- End piece of the fixed arcing contact in an SF6 breaker. The arc of up to 31.5 kA burns on it, and it must last 10,000 operations without service.
- Datum: the flat end of a chromium-copper pin, 14 mm across, that carries it. Distances run from there towards the moving contact.
- Six sprung petals grip it at 14 mm diameter, from 8 to 16 mm when closed. Each presses with 33 N and can follow 0.6 mm of wear. They draw off endways and should part from the tip after about 24 mm; on closing they slide back on.
- A nozzle with a 15 mm throat moves with them. The throat's rear edge starts 5 mm behind the datum. The tip must plug the throat until about 40 mm of travel.
- Quantity: one per pole, 3,000 a year.

Arc and sliding petals work on the same surface, so it has to resist burning and still conduct. Tungsten-copper does both: the tungsten skeleton stands the arc, and the copper in it carries the current. It is pressed from powder, sintered and infiltrated, which suits a plain straight cylinder. The copper content also lets its flat foot be welded to the pin.

The nozzle sets the length. Its throat starts 5 mm behind the foot and has to clear after 40 mm, so the tip is 40 − 5 = 35 mm long. The petals' leading edge starts at 8 mm and reaches 32 mm after a travel of 24 mm. There the tip's end is already rounding away, and they let go.

That end is rounded by 5 mm. It leaves a flat of only 4 mm, so the returning petals are spread gradually, and no sharp edge concentrates the field.

At 14 mm diameter the tip leaves 0.5 mm all round in the throat.

The part in CadQuery (millimetres):

```python
"""Arcing tip."""

import cadquery as cq

ARC_D = 14
ARC_TIP_L = 35
TIP_R = 5

# Half section of the turned piece, rounded at the tip
result = (
    cq.Workplane("XZ")
    .moveTo(0, 0)
    .lineTo(ARC_D / 2, 0)
    .lineTo(ARC_D / 2, ARC_TIP_L - TIP_R)
    .tangentArcPoint((ARC_D / 2 - TIP_R, ARC_TIP_L), relative=False)
    .lineTo(0, ARC_TIP_L)
    .close()
    .revolve(360, (0, 0, 0), (0, 1, 0))
)
```
